Lower housing of a benchtop incubating shaker, carrying its chamber and drive. Millimetres from drive axis at bench level, x forward.
- Flat 1.5 mm cheeks close both sides, 250 overall.
- Deck top z 94.5 carries the 232×250 chamber shell; M5 pillars (±95,±105).
- Drive, 140×236, enters whole from below; M5 screws (±62,±108); 9 N at 1,200 rpm.
- Through the deck: Ø8 shaft (0,0); Ø10 studs (±69,±70), orbit 3; probe (92,78); M4 liner screws (±42,±82); Ø5 plunger (45,110); socket for the heater's 16 mm nuts (83,±13); thermal cut-out, 32 across (-83,0).
- M4 studs: earth (-96,-38/-24/40/60), (100,-50); cable clips (±38,-107.5/32.5). Ø14 grommets (-40,-21), (-78,107.5).
- Panel slopes 20°, 76 long; from its middle (right,up): rocker 13×19.2 (-92,-7), display 37.6×19 (6,-11), encoder (58,12), key (81,-12), lamps (-24,6/-2/-10/-18), board screws (-36/68,±25).
- Back: inlet 27.5×32 (y -60, z 34), air outlet.
- Underside z 7.5: feet (-90/149,±110), bottom-plate screws (-90/149,±90).
- Ethanol wiping; 600 yearly.

Chamber, drive and panel all locate on this part, so chin, nose, slope, deck and back are one strip of 1.5 mm steel, laser-cut, bent and powder-coated. At 600 a year that needs no mould, and all the deck's holes are cut in one flat blank. The earth studs' seats under the deck are masked from the powder, so that the terminals lie on bare steel. The tight bends have an inside radius of one thickness; nose and chin are rolled to 22 and 20 mm outside.

The drive is 236 mm wide and the strip 247 mm. The underside therefore has lips only at front and back, as side lips wider than 5.5 mm would shut the drive out. Between the feet the lips are cut back to x = -104 and 162. A socket then reaches the earth nuts at x = -96, and a driver held square to the slope reaches the board screws.

The studs pass through 16 mm holes, which leaves 8 - 5 - 1.5 = 1.5 mm at the end of their orbit. Twelve slots of 3 x 30 mm in the back let warm air out.

The model, in build123d:

```python
"""Base."""

from math import cos, radians, sin, tan
from build123d import *

CUT = Mode.SUBTRACT
CLEAR = {2: 2.4, 3: 3.4, 4: 4.5, 5: 5.5, 6: 6.6, 10: 10.5}  # clearance holes by thread
CLINCH_HOLE, STANDOFF_HOLE = 5.4, 4.2


def corners(x, y):
    return [(x, y), (-x, y), (-x, -y), (x, -y)]


T = 1.5
HALF_D, HALF_W = 116, 125
FOOT_H = 6
BASE_Z = FOOT_H + T
DECK_Z = 94.5
DECK_FRONT, SLOPE, SLOPE_L, NOSE_R, CHIN_R = 117, 20, 76, 22, 20
REAR_LIP, FRONT_LIP = -80, 136  # the opening in the underside
HATCH_X, HATCH_Y = (-104, 162), 78  # between the feet the lips are cut back to let tools in
FEET = [(x, y) for x in (-90, 149) for y in (-110, 110)]
BOTTOM_SCREWS = [(x, y) for x, _ in FEET[::2] for y in (-90, 90)]
SHELL_PILLARS = corners(95, 105)
PLUNGER_AT = (45, 110)
SLEEVE_BORE = 16
HEATER_R = 83
HEATER_GAP = 16
HEATER_BEND = 10
HEATER_LUGS = corners(42, 82)
HEATER_LEGS = [(HEATER_R * cos(radians(HEATER_GAP)) + HEATER_BEND * sin(radians(HEATER_GAP)),
                side * (HEATER_R * sin(radians(HEATER_GAP)) - HEATER_BEND * cos(radians(HEATER_GAP)))) for side in (1, -1)]
CUTOUT_AT = (-HEATER_R, 0)
CUTOUT_HOLE = 38
SOCKET_HOLE = 26
PROBE_AT = (92, 78)
CHASSIS_PILLARS = corners(62, 108)
STUDS = corners(69, 70)
SLEEVES = [*STUDS, (0, 0)]
PANEL = Plane((DECK_FRONT, 0, DECK_Z), x_dir=(0, 1, 0), z_dir=(sin(radians(SLOPE)), 0, cos(radians(SLOPE)))).location * Pos(0, -SLOPE_L / 2)
ROCKER_AT, ROCKER_CUT, KNOB_AT, KEY_AT, DISPLAY_AT = (-92, -7), (13, 19.2), (58, 12), (81, -12), (6, -11)
LAMPS = [(-24, 6 - 8 * k) for k in range(4)]
LAMP_HOLE = 4.5
DISPLAY_SIZE = (37.6, 19)
KEY_HOLE = 22
SHAFT_HOLE = 9
DISPLAY_WINDOW = [side + 1 for side in DISPLAY_SIZE]
BOARD_POSTS = [(x, y) for x in (-36, 68) for y in (-25, 25)]
INLET = Plane((-HALF_D, -60, 34), x_dir=(0, 1, 0), z_dir=(-1, 0, 0)).location  # fuse uppermost, so that the leads pass under the chassis
INLET_CUT = (27.5, 32)  # its margin is masked from paint, for the snaps
VENT_L, VENT_W, VENT_PITCH, VENTS = 30, 3, 8, 12
EARTH_STUDS = [*[(-96, y) for y in (-38, -24, 40, 60)], (100, -50)]
LINER_EARTH_AT = (-40, -44)
SHELL_EARTH_AT = (-78, HALF_W - T, 130)
WIRE_GROMMET = (10, 14, 18, 2)  # a ring terminal passes
WIRE_GROMMETS = [(LINER_EARTH_AT[0], LINER_EARTH_AT[1] + 23), (SHELL_EARTH_AT[0], 107.5)]
RUNS = (-118, 22)
CLIP_X = 38
P_CLIP_REACH = 10.5
CLIP_STUDS = [(x, y + P_CLIP_REACH) for y in RUNS for x in (-CLIP_X, CLIP_X)]


def bent(points, radii, t):
    """The section of a bent sheet: the points run along one face, and the metal lies to their left."""
    with BuildSketch() as section:
        with BuildLine():
            FilletPolyline(*points, radius=radii)
            offset(amount=t, side=Side.LEFT)
        make_face()
    return section.sketch


def base_outline():
    """Chin, nose, slope and deck, from the underside round to the bottom of the back wall."""
    run = SLOPE_L + NOSE_R
    nose = (DECK_FRONT + run * cos(radians(SLOPE)), DECK_Z - run * sin(radians(SLOPE)))
    chin = (nose[0] - (nose[1] - BASE_Z) * tan(radians(SLOPE)), BASE_Z)
    return [chin, nose, (DECK_FRONT, DECK_Z), (-HALF_D, DECK_Z), (-HALF_D, BASE_Z)], [CHIN_R, NOSE_R, 2 * T, 2 * T, 2 * T]


def service_holes():
    """In the deck: the thermal cut-out comes away downward, and a socket reaches the heater's nuts."""
    x, y = HEATER_LEGS[0]
    with BuildSketch() as holes:
        with Locations(CUTOUT_AT):
            Circle(CUTOUT_HOLE / 2)
        with Locations((x, 0)):
            SlotCenterToCenter(2 * y, SOCKET_HOLE, rotation=90)
    return holes.sketch


def panel_windows(rocker):
    with BuildSketch() as windows:
        with Locations(ROCKER_AT):
            Rectangle(*rocker)
        with Locations(DISPLAY_AT):
            Rectangle(*DISPLAY_WINDOW)
        with Locations(*LAMPS):
            Circle(LAMP_HOLE / 2)
        with Locations(KNOB_AT):
            Circle(SHAFT_HOLE / 2)
    return windows.sketch


points, radii = base_outline()
with BuildPart() as base:
    with BuildSketch(Plane.XZ):
        add(bent([(FRONT_LIP, BASE_Z), *points, (REAR_LIP, BASE_Z)], radii, T))
    extrude(amount=HALF_W - T, both=True)
    with BuildSketch(Plane(PANEL)):
        add(panel_windows(ROCKER_CUT))
        with Locations(KEY_AT):
            Circle(KEY_HOLE / 2)
        with Locations(*BOARD_POSTS):
            Circle(STANDOFF_HOLE / 2)
    with BuildSketch(Plane.XY.offset(DECK_Z)):
        add(service_holes())
        for d, points in ((SLEEVE_BORE, [*SLEEVES, PROBE_AT]), (4, EARTH_STUDS + CLIP_STUDS), (5, SHELL_PILLARS), (CLEAR[5], CHASSIS_PILLARS),
                          (CLEAR[4], HEATER_LUGS), (CLEAR[6], [PLUNGER_AT]), (WIRE_GROMMET[1], WIRE_GROMMETS)):
            with Locations(*points):
                Circle(d / 2)
    with BuildSketch(Plane(INLET)):  # IEC 60320 C14 inlet and vents
        Rectangle(*INLET_CUT)
        with Locations((100, -30)), GridLocations(VENT_PITCH, 0, VENTS, 1):
            SlotOverall(VENT_L, VENT_W, rotation=90)
    with BuildSketch(Plane.XY.offset(BASE_Z + T)):
        with Locations(*FEET, *BOTTOM_SCREWS):
            Circle(CLINCH_HOLE / 2)
        with Locations((sum(HATCH_X) / 2, 0)):
            RectangleRounded(HATCH_X[1] - HATCH_X[0], 2 * HATCH_Y, 5)
    extrude(amount=-T, mode=CUT)

result = base.part
```
